In a drone's camera gimbal this link joins the yaw motor to the roll motor. The datum is where the yaw axis leaves the yaw motor's lower face.

A 6 mm shaft with a flat 2.5 mm off its axis reaches 4 mm down from there. The roll motor, 19 mm across and 7.5 long, seats 10 mm aft, facing forward, its axis 23.5 below. Three M1.6 screws on a 13 mm circle hold it from behind, under a 20 mm cap kept by a ring in a 22 mm bore. A 2 mm stop pin, 11.5 to one side of the roll axis and 4 above, reaches back to 4.3 mm aft and must stop at 37° each way. Three 1.2 mm leads come down through the hollow shaft and must get behind the roll motor. Damper buttons, 5.4 mm across at datum height and ending 0.6 below it, hang 14 aft and 14 to each side, and the link turns 47° past them each way, until its side meets a fixed 3 mm lug, 11 behind the yaw axis along the link and reaching 2.5 below the datum. It carries about 50 g outdoors; 1,000 a year.

Two motor axes must stay square to each other in a very small piece, so I mill it from 6061-T6 in three set-ups and anodise it. At this number a die isn't worth making.

The top arm is 4 mm thick, as long as the shaft, and 14 wide. An M2 set screw from the front bears on the shaft's flat. A 6 mm neck drops to a barrel 25 mm across and 13 long, with a 21 mm pocket that leaves the motor 1 mm all round. Behind a 1.3 mm floor lie the screws, the leads and the cap's seat.

The elbow is rounded to 4 mm. A square corner would sweep a 17.0 mm radius and pass the damper buttons by only 0.1 mm. A 5 mm wide window through the neck takes the leads down its back, clear of the motor's pocket. A notch 2.2 mm deep in the barrel's front rim gives the stop pin its 37° each way.

The part in CadQuery (millimetres):

```python
"""Yaw link, in the craft's coordinates: x runs aft, y to the right and z up. The brief's datum lies at (-60, 0, 63.5)."""

import math
import cadquery as cq

YAW_X = -60
ROLL_Z = 40
ROLL_RANGE = (-37, 37)
MOUNT_Z = 64
GM_D = 19
GM_BODY = 7.5
GM_L = 8
GM_SHAFT = 6
GM_PCD = 13
GM_HOLES = [(GM_PCD / 2 * math.cos(math.radians(a)), GM_PCD / 2 * math.sin(math.radians(a))) for a in (60, 180, 300)]
CUP_D, CUP_FLOOR, CUP_BACK, CUP_RECESS, CUP_EYE = 21, 1.3, 5.5, 19, 4.5  # the roll motor's cup
M16_CLEAR, LEAD_HOLE, LEAD_R = 1.8, 3, 7.5  # a motor's lead leaves its back through this hole
WAY_W = 5
WAY_FROM = 8.5
NECK_WAY_TO = 15.8
STOP_PIN_Y = -11.5
STOP_PIN_Z = 4
STOP_PIN_D = 2
STOP_PIN_BACK = 2.3
STOP_PLAY = 0.4
RING_SEAT = 22
RING_DEPTH = 1.6
LINK_W, LINK_T, LINK_BLEND, LINK_CHAMFER = 14, 4, 6.5, 0.3
SET_SCREW = 2
YAW_SEAT = MOUNT_Z + GM_BODY
YAW_ARM_TOP, YAW_ARM_FRONT, NECK_X = YAW_SEAT - GM_L, -70, -50.5
ROLL_SEAT, ROLL_CUP_D = -50, 25
ELBOW_R = 4
STOP_PIN_ANGLE = math.degrees(math.atan2(STOP_PIN_Y, STOP_PIN_Z))  # in the roll motor's frame
ROLL_NOTCH, ROLL_NOTCH_DEPTH = [STOP_PIN_ANGLE + a for a in ROLL_RANGE], STOP_PIN_BACK + STOP_PLAY - (GM_L - GM_BODY)


def turned(x, y, angle):
    c, s = math.cos(math.radians(angle)), math.sin(math.radians(angle))
    return x * c - y * s, x * s + y * c


ROLL_MOTOR = cq.Plane(origin=(ROLL_SEAT, 0, ROLL_Z), xDir=(0, 0, 1), normal=(-1, 0, 0))


def roll_motor(z):
    """A workplane at height z in the roll motor's frame."""
    return cq.Workplane(ROLL_MOTOR).workplane(offset=z)


def motor_cup(body):
    """Hollows a link's barrel: the motor's pocket, and behind its floor the room for screws, leads, cap and ring.."""
    return (
        body.cut(roll_motor(0).circle(CUP_D / 2).extrude(GM_BODY))
        .cut(roll_motor(-CUP_BACK).circle(CUP_RECESS / 2).extrude(CUP_BACK - CUP_FLOOR))
        .cut(roll_motor(-CUP_BACK).circle(RING_SEAT / 2).extrude(RING_DEPTH))
        .cut(roll_motor(-CUP_FLOOR).circle(CUP_EYE / 2).extrude(CUP_FLOOR))
        .cut(roll_motor(-CUP_FLOOR).pushPoints(GM_HOLES).circle(M16_CLEAR / 2).extrude(CUP_FLOOR))
    )


def stop_notch(angles, first, last, inner, outer):
    """Corners of the room that the stop pin sweeps: its two flanks, which lie first and last beside the radii at these angles."""
    return [turned(inner, first, angles[0]), turned(outer, first, angles[0]), turned(outer, 0, sum(angles) / 2), turned(outer, last, angles[1]), turned(inner, last, angles[1])]


back, half, low = ROLL_SEAT + CUP_BACK, LINK_W / 2, YAW_ARM_TOP - LINK_T
reach = YAW_ARM_TOP - ROLL_Z

# neck
neck = (
    roll_motor(-CUP_BACK)
    .circle(ROLL_CUP_D / 2)
    .extrude(back - NECK_X)
    .union(roll_motor(-CUP_BACK).center(reach / 2, 0).rect(reach, LINK_W).extrude(back - NECK_X))
    .edges("|X")
    .edges("<Z")
    .fillet(LINK_BLEND)
)

arm = (
    cq.Workplane("XY", origin=(YAW_ARM_FRONT + half, 0, low))
    .box(back - YAW_ARM_FRONT - half, LINK_W, LINK_T, centered=(False, True, False))
)

link = (
    roll_motor(-CUP_BACK)
    .circle(ROLL_CUP_D / 2)
    .extrude(CUP_BACK + GM_BODY)
    .union(neck)
    .union(arm)
    .edges("|Y")
    .edges(">Z")
    .edges(">X")
    .fillet(ELBOW_R)  # the elbow swings 1.6 clear of the rear dampers
    .union(cq.Workplane("XY", origin=(YAW_ARM_FRONT + half, 0, low)).circle(half).extrude(LINK_T))
)
link = motor_cup(link)

# the leads pass through the neck and down its back, outside the motor's pocket
link = (
    link.cut(roll_motor(-CUP_BACK).center(NECK_WAY_TO, 0).circle(WAY_W / 2).extrude(back - NECK_X))
    .cut(
        roll_motor(-CUP_BACK)
        .center((WAY_FROM + NECK_WAY_TO) / 2, 0)
        .rect(NECK_WAY_TO - WAY_FROM, WAY_W)
        .extrude(CUP_BACK - CUP_FLOOR)
    )
    .cut(roll_motor(-CUP_FLOOR).center(LEAD_R, 0).circle(LEAD_HOLE / 2).extrude(CUP_FLOOR))
)

# its ends stop the roll
link = link.cut(
    roll_motor(GM_BODY)
    .polyline(stop_notch(ROLL_NOTCH, -STOP_PIN_D / 2, STOP_PIN_D / 2, GM_D / 2, ROLL_CUP_D / 2 + 3))
    .close()
    .extrude(-ROLL_NOTCH_DEPTH)
)

link = (
    link.copyWorkplane(cq.Workplane("XY", origin=(0, 0, YAW_ARM_TOP)))
    .pushPoints([(YAW_X, 0)])
    .cskHole(GM_SHAFT, GM_SHAFT + 2 * LINK_CHAMFER, 90, depth=LINK_T)
    .cut(
        cq.Workplane("YZ", origin=(YAW_ARM_FRONT, 0, low + LINK_T / 2))
        .circle(SET_SCREW / 2)
        .extrude(YAW_X - YAW_ARM_FRONT)
    )
)

result = link
```
